A palm-sized aircraft's servo needs its underside closed, 300,000 times a year. Use millimetres: x from the lead end, y from the centreline, z up from the servo's underside.

- The body above ends at z 4.0, about 16 × 8.2, with 0.9 holes at (15, 3.1) and (1, −3.1).
- Two 1.0 screws come from below at (15, −3.1) and (1, 3.1). Their heads are 1.8 across and 0.5 high, seat at z 0.5 and must not stand out.
- A 6.0 motor, pressed into the body at x 12.2, ends at z 1.0. It must not drop out if its press loosens.
- A board, 8.0 × 6.7 and 0.6 thick, has its underside at z 4.0 from x 0.8. Its two corners at the lead end are cut off by 2.0 each way, clear of screw and peg. Hold it up against the body's ribs at x 3.0 and 7.6.
- Three 0.7 wires leave through the lead end. The body's tongue presses on them from above: tip at z 1.25, 2.4 wide outside, flaring inward 15° a side. A tug must not reach the board.

The cover has to hold three things as it closes: the board, the motor and the lead. It is a shallow nylon tray, injection moulded, with 0.6 walls and floor.

The lead's slot is open at the top, so the wires are laid in and not threaded. Its sill stands at z 0.7, leaving 0.55 under the tongue for 0.7 wires, a squeeze of about a fifth. The slot widens inward like the tongue, so the two lock together.

Four ledges reach 0.3 under the board's edges. Ledges and ribs may each be 0.05 out and the board 0.1 thin, 0.2 in all, so flat tips 0.04 too high would leave it up to 0.16 loose. Under the board, the top 0.4 of each ledge is therefore a wedge with its edge at z 4.2, 0.2 too high. It still touches at that worst, and crushes easily as the screws tighten. With all the errors the other way it crushes by 0.4, its whole height. Two rests end at z 0.9, 0.1 below the motor, and reach 0.7 under its rim.

The screw heads sit in corner recesses 0.5 deep, flush with the underside. On the other diagonal, 0.78 pegs enter the 0.9 holes with room to spare, since no gear depends on this cover's position.

CAD program (build123d, mm):

```python
"""Bottom cover."""

import math
from build123d import *

LENGTH, WIDTH = 16.0, 8.2
LOW_SEAM = 4.0
CORNER_R, EDGE_R, ROOT_R = 0.5, 0.35, 0.15
INSIDE_R = 0.2
WALL = 0.6
FLOOR = 0.6
DRAFT = 0.5
LEAD_IN = 0.12  # at the ends of the pegs
PIN_X = 8.3
INSET = 1.0
SCREWS = [(LENGTH - INSET, INSET - WIDTH / 2), (INSET, WIDTH / 2 - INSET)]
PEGS = [(x, -y) for x, y in SCREWS]
SCREW_HEAD_H = 0.5
RECESS_R = 1.0
SCREW_CLEAR = 1.1
LOW_PEG_D = 0.78
PEG_H = 1.6
LOW_POST_R = 0.9
SLOT_W = 2.5
SLOT_FLARE = 15
SILL = 0.7
MOTOR_PINION, FIRST_WHEEL = (0.15, 9, 0.4, 1.72, 1.17), (0.15, 43, -0.4, 6.68, 6.12)
MOTOR_X = PIN_X + FIRST_WHEEL[0] * (FIRST_WHEEL[1] + MOTOR_PINION[1]) / 2
MOTOR_D = 6.0
MOTOR_L = 8.0
MOTOR_Z = 9.0
REST_W = 0.7
REST_GAP = 0.1
BOARD_X = 0.8
BOARD_W = 6.7
BOARD_Z = LOW_SEAM
LEDGES, LEDGE_T, LEDGE_W, LEDGE_CRUSH, WEDGE_H = (3.0, 7.6), 0.4, 0.3, 0.2, 0.4
UP = (Align.CENTER, Align.CENTER, Align.MIN)


def level(z):
    return Plane.XY.offset(z)


def drafted(plan, start, end, angle=DRAFT):
    """A prism from one height to another that narrows on its way."""
    with BuildPart() as prism:
        extrude(level(start) * plan, amount=abs(end - start), dir=(0, 0, end - start))
        sides = prism.faces().filter_by(lambda face: abs(face.normal_at().Z) < 0.5)
        draft(sides, Plane((0, 0, start), z_dir=(0, 0, end - start)), angle)
    return prism.part


def case_outline():
    with BuildSketch() as outline:
        with Locations((LENGTH / 2, 0)):
            RectangleRounded(LENGTH, WIDTH, CORNER_R)
    return outline.sketch


def corner_blocks(centres, radius):
    """Blocks that fill the case's corners, rounded about a screw or peg."""
    reach = 2 * INSET
    with BuildSketch() as blocks:
        for x, y in centres:
            with Locations((x + math.copysign(reach, x - LENGTH / 2), y + math.copysign(reach, y))):
                RectangleRounded(2 * (reach + radius), 2 * (reach + radius), radius)
    return blocks.sketch


def room_outline(wall, post):
    """The inside of a case piece, between its four corner posts."""
    posts = corner_blocks(SCREWS + PEGS, post)
    with BuildSketch() as room:
        with Locations((LENGTH / 2, 0)):
            Rectangle(LENGTH - 2 * wall, WIDTH - 2 * wall)
        add(posts, mode=Mode.SUBTRACT)
        on_walls = [v for axis in (Axis.X, Axis.Y) for end in (0, -1) for v in room.vertices().group_by(axis)[end]]
        fillet(on_walls, INSIDE_R)
    return room.sketch


def lead_slot(depth=BOARD_X, play=0.0):
    """The dovetail through the end wall, from the lower seam down to the sill; it widens inward."""
    side = [(x, SLOT_W / 2 - play + x * math.tan(math.radians(SLOT_FLARE))) for x in (depth, -WALL)]
    with BuildSketch() as plan:
        Polygon(*side, *[(x, -y) for x, y in side[::-1]], align=None)
    return drafted(plan.sketch, LOW_SEAM, SILL)


def ledge_plan():
    """Four strips along the side walls that reach in under the board's edges."""
    with BuildSketch() as plan:
        with Locations(*[(x, 0) for x in LEDGES]):
            Rectangle(LEDGE_T, WIDTH)
            Rectangle(LEDGE_T, BOARD_W - 2 * LEDGE_W, mode=Mode.SUBTRACT)
    return plan.sketch


outline, room, slot, ledges = case_outline(), room_outline(WALL, LOW_POST_R), lead_slot(), ledge_plan()
recesses, over_recesses = corner_blocks(SCREWS, RECESS_R), corner_blocks(SCREWS, RECESS_R + WALL)
rest = MOTOR_Z - MOTOR_L - REST_GAP
wedge_foot = BOARD_Z + LEDGE_CRUSH - WEDGE_H
with BuildPart() as hollow:
    add(drafted(room, LOW_SEAM, FLOOR))
    fillet(hollow.faces().sort_by(Axis.Z)[0].edges(), ROOT_R)
    extrude(over_recesses, amount=rest, mode=Mode.SUBTRACT)
    # rests under the motor's rim, ledges under the board
    with Locations((MOTOR_X, 0)), GridLocations(0, WIDTH, 1, 2):
        Box(LEDGE_T, WIDTH - MOTOR_D + 2 * REST_W, rest, align=UP, mode=Mode.SUBTRACT)
    extrude(ledges, amount=wedge_foot, mode=Mode.SUBTRACT)
with BuildPart() as cover:
    add(drafted(outline, LOW_SEAM, 0))
    fillet(cover.faces().sort_by(Axis.Z)[0].edges(), EDGE_R)
    extrude(recesses, amount=SCREW_HEAD_H, mode=Mode.SUBTRACT)
    add([hollow.part, slot], mode=Mode.SUBTRACT)
    with Locations(*SCREWS):
        Cylinder(SCREW_CLEAR / 2, LOW_SEAM, align=UP, mode=Mode.SUBTRACT)
    with Locations(level(LOW_SEAM)), Locations(*PEGS):
        Cylinder(LOW_PEG_D / 2, PEG_H, align=UP)
    chamfer(cover.edges().group_by(Axis.Z)[-1], LEAD_IN)
    # wedges on the ledges crush against the board as the screws close the case, and take up its tolerance
    with BuildSketch(*[Plane.XZ.offset(side * (BOARD_W - LEDGE_W) / 2) for side in (-1, 1)]):
        for x in LEDGES:
            Polygon((x - LEDGE_T / 2, wedge_foot), (x + LEDGE_T / 2, wedge_foot), (x, wedge_foot + WEDGE_H), align=None)
    extrude(amount=LEDGE_W / 2, both=True)

result = cover.part
```
